This short vertical shaft links a spring crank to the bronze driver of a tap changer; 100 a year. Heights start at its lower end.

The driver, 24 mm bore, turns loosely on it up to 39 mm, and is carried round by an 8 mm hardened pin through the shaft at 26 mm. Two ball bearings, 20 × 42 × 12 mm, sit at 42 to 54 and 66 to 78 mm. A bronze gear wheel of 20.05 mm bore runs freely on the shaft from 78 to 95 mm. The crank, 20 mm bore, occupies 95.2 to 115.2 mm and is fixed by an 8 mm pin at 105.2 mm, parallel to the first.

The spring pulls sideways with up to 285 N at 142 mm. If the drive jams, the motor can put 70 N m through the shaft, pushing the crank 55 mm from the axis. The driver passes this on 37 mm from the axis, 9 mm below the shaft's lower end. A brake also pushes the driver sideways, with up to 545 N at 25 mm. The shaft runs dry, with a sudden half turn at each operation.

Jamming sets the strength. At the upper pin hole, a 20 mm shaft with an 8 mm cross hole keeps a torsional modulus of about 950 mm³, so 70 N m gives 74 MPa before the hole's notch effect. The crank's push, 1,270 N × 33 mm, and the spring, 285 N × 70 mm, bend it at the upper bearing with 62 N m, or 79 MPa. The lower bearing sees more: the jammed driver pushes back with 1,890 N × 57 mm, and the brake with 545 N × 23 mm, together up to 120 N m, or 153 MPa. With the twist in the 20 mm journal, 45 MPa, that is equivalent to 171 MPa. Quenched and tempered 42CrMo4, which yields above 650 MPa, carries this with reserve, and nitriding gives a hard surface for the two bronze parts that slide on it.

There are three diameters. The lower 42 mm is 23.95 mm, a running fit in the driver, and its end is the shoulder for the bearings. Their journal is 20.01 mm, a light press fit. Above that the shaft drops to 19.99 mm, so bearings, wheel and crank slide on from the top.

It is turned between centres, cross drilled and nitrided; journals and pin holes are ground last. The lower hole is 7.97 mm to grip its hardened pin.

CAD program (build123d, mm):

```python
"""Crank shaft."""

from functools import cache
from build123d import *

EDGE = 1
GASKET_GAP = 3
COVER_Z = 1870
HEAD_RING_T = 20
HEAD_Z0 = COVER_Z + HEAD_RING_T
SWITCH_FLANGE_T = 15
DECK_T = 12
DECK_Z = HEAD_Z0 + SWITCH_FLANGE_T + 2 * GASKET_GAP
DECK_TOP = DECK_Z + DECK_T
GENEVA_T = 12
CRANK_BOSS_H = 36
CRANK_SHAFT_D = 20
TIGHT = 0.01
RUNNING = 0.05
PIN_D = 8
CRANK_SHOULDER_D = 24
DOWEL_TIGHT = 0.03  # a hardened dowel's hole is so much under size
GENEVA_Z = DECK_TOP + 7
DRIVER_Z = GENEVA_Z + GENEVA_T + 3
DRIVER_H = 42
DRIVER_SLOT_Z = 26
CRANK_BOSS_Z = DRIVER_Z + DRIVER_H
GEAR_W = 15
GEAR_LIFT = 2
GEAR_Z = CRANK_BOSS_Z + CRANK_BOSS_H + GEAR_LIFT
CRANK_Z = GEAR_Z + GEAR_W + 0.2
CRANK_T = 20
FRONT = Rot(90, 0, 0)  # a piece's z looks at the viewer, its y is up
REAR, LEFT, RIGHT = (Rot(0, 0, angle) * FRONT for angle in (180, -90, 90))


def up(z):
    return Pos(0, 0, z)


def post(d, z0, z1, at=(0, 0), mode=Mode.ADD):
    """Adds a round boss along z to the open part, or cuts a bore."""
    with Locations((*at, (z0 + z1) / 2)):
        Cylinder(d / 2, abs(z1 - z0), mode=mode)


def stub(d, length, place, mode=Mode.ADD):
    """Adds a round boss that stands on any place of the open part."""
    with Locations(place):
        Cylinder(d / 2, length, align=(Align.CENTER, Align.CENTER, Align.MIN), mode=mode)


def drill(d, depth, place):
    stub(d, depth, place, Mode.SUBTRACT)


def cross_hole(d, z, length, facing=FRONT):
    drill(d, length, up(z) * facing * up(-length / 2))


def break_edges(part, *rims, size=EDGE):
    """Chamfers the round edges at (diameter, z) of the open part."""
    rounds = part.edges().filter_by(GeomType.CIRCLE)
    chamfer([e for e in rounds for d, z in rims if abs(2 * e.radius - d) < 0.001 and abs(e.arc_center.Z - z) < 0.001], size)


CRANK_SHAFT_HOLES = [(PIN_D - DOWEL_TIGHT, DRIVER_SLOT_Z), (PIN_D, CRANK_Z + CRANK_T / 2 - DRIVER_Z)]
CRANK_SHAFT_STEPS = [(CRANK_SHOULDER_D - RUNNING, DRIVER_H), (CRANK_SHAFT_D + TIGHT, DRIVER_H + CRANK_BOSS_H), (CRANK_SHAFT_D - TIGHT, CRANK_Z + CRANK_T - DRIVER_Z)]  # for driver, bearings, wheel and crank


@cache
def make_crank_shaft():
    with BuildPart() as part:
        for d, top in CRANK_SHAFT_STEPS:
            post(d, 0, top)
        break_edges(part, (CRANK_SHAFT_STEPS[0][0], 0), CRANK_SHAFT_STEPS[-1])
        for hole, z in CRANK_SHAFT_HOLES:
            cross_hole(hole, z, CRANK_SHOULDER_D, RIGHT)
    return part.part


result = make_crank_shaft()
```
